A 32 × 32 mm camera board with holes on a 28 mm square has to watch the fingertips of a robot gripper, and this bracket holds it. Measured from the centre of the gripper's roll flange, with the fingers toward -x, the gripper's side is flat at y = -23.5 and has two M3 nuts behind it at x = -23.4, z = 2.8 and -5.4; the fingertips are at x = -103, y = 0, z = -10.5. Above the nuts the jaw's fork swings about the line x = -23.4, z = 20.2 and reaches out to y = -24; with the jaw shut, its lower edge slopes from z = 11.5 at x = -19 to z = 8.2 at x = -27. Behind x = -1.9 the wrist fills a radius of 39 mm about the x axis, and the bracket rolls round it with the gripper. Beginners will grab it, so allow for a push of 10 N at the camera; the yearly need is 200.

The camera has to stand well to the side and back, or the fingers fill its view. I lead a post straight out from the gripper's side and then an arm that leans back and outward at 36°. Where it passes the wrist's front face it clears the 39 mm radius by under 1 mm.

The plate at its end is turned 26°, which puts the fingertips about 9.5° off the camera's axis. It has four 1.6 mm pilots on the 28 mm square, and a window and slot behind the board.

Post, arm and plate are one strip, 3.6 mm thick and 34 mm high. A push of 10 N at 41 mm from the post's root gives 410 / (34 × 3.6² / 6) = 5.6 MPa in the strip, and about 20 MPa in the tab beside its screw holes. Printed in PLA standing on its lower edge, the strip bends along its layers, not across them.

A 3.5 mm tab with two counterbored M3 holes screws it to the gripper.

The model, in build123d:

```python
"""Camera mount."""

from math import cos, radians, sin
from build123d import *

JAW_X = -23.4
MOUNT_PILOT = 1.6
M3_CLEAR = 3.2
M3_BORE = 6
FAR = 150  # a cut that goes right through
GRIP_Y = 23.5
MOUNT_SCREWS_Z = (2.8, -5.4)
TAB_T = 3.5
TAB_SEAT = 25.7
TAB = [(-5, 16), (-9.5, 14), (-27, 5.8), (-27, -12.8), (-5, -12.8)]
CAMERA_Z, CAMERA_T, CAMERA_ROOT, CAMERA_LEAN, CAMERA_ARM = (-12.8, 21.2), 3.6, (-9.3, -38.8), 36, 24.5
CAMERA_TILT, CAMERA_PLATE, CAMERA_R = 26, 34, 0.8
CAMERA_HOLES, CAMERA_WINDOW, CAMERA_SLOT = 28, 17, (8, 26)  # for a 32 x 32 USB camera module
Y = Vector(0, 1, 0)
Z = Vector(0, 0, 1)


def frame(origin, x_dir, z_dir):
    return Plane(origin, x_dir, z_dir).location


TAB_SCREWS = [frame((JAW_X, 0, z), Z, -Y) for z in MOUNT_SCREWS_Z]
DOWN = (Align.CENTER, Align.CENTER, Align.MAX)


def teardrop(d, angle, length):
    """A bore along +z whose roof, toward angle, prints without support."""
    r = d / 2
    with BuildPart() as bore:
        with BuildSketch():
            Circle(r)
            if angle is not None:
                Polygon((0, 0), (r * 0.7, -r * 0.7), (r * 1.25, -r * 0.15), (r * 1.25, r * 0.15), (r * 0.7, r * 0.7), align=None, rotation=angle)
        extrude(amount=length)
    return bore.part


def screw_way(clear, bore, grip, angle):
    """Clearance hole below z = 0 and counterbore above it."""
    with BuildPart() as way:
        add(teardrop(bore, angle, FAR / 3))
        Cylinder(clear / 2, grip, align=DOWN)
    return way.part


root = Vector(*CAMERA_ROOT)
lean = Vector(cos(radians(CAMERA_LEAN)), -sin(radians(CAMERA_LEAN)))
rise = Vector(-sin(radians(CAMERA_TILT)), -cos(radians(CAMERA_TILT)))
knee = root + lean * CAMERA_ARM
with BuildPart() as mount:
    with BuildSketch(Plane.XY.offset(CAMERA_Z[0])) as section:  # post, arm that leans back over the wrist, and plate that looks at the fingertips
        with BuildLine():
            Polyline((root.X, -GRIP_Y), root, knee, knee + rise * CAMERA_PLATE)
            offset(amount=CAMERA_T, side=Side.LEFT, kind=Kind.INTERSECTION)
        make_face()
        fillet([p for p in section.vertices() if p.Y < -GRIP_Y - TAB_T], CAMERA_R)
    extrude(amount=CAMERA_Z[1] - CAMERA_Z[0])
    with BuildSketch(Plane.XZ.offset(GRIP_Y)):
        Polygon(*TAB, align=None)
    extrude(amount=TAB_T)
    for place in TAB_SCREWS:
        add(place * Pos(0, 0, TAB_SEAT) * screw_way(M3_CLEAR, M3_BORE, TAB_T, None), mode=Mode.SUBTRACT)
    middle = knee + rise * (CAMERA_PLATE / 2) + Z * (sum(CAMERA_Z) / 2)
    with BuildSketch(Plane(middle, rise, Z.cross(rise))):
        Rectangle(CAMERA_WINDOW, CAMERA_WINDOW)
        Rectangle(*CAMERA_SLOT)
        with GridLocations(CAMERA_HOLES, CAMERA_HOLES, 2, 2):
            Circle(MOUNT_PILOT / 2)
    extrude(amount=CAMERA_T, mode=Mode.SUBTRACT)

result = mount.part
```
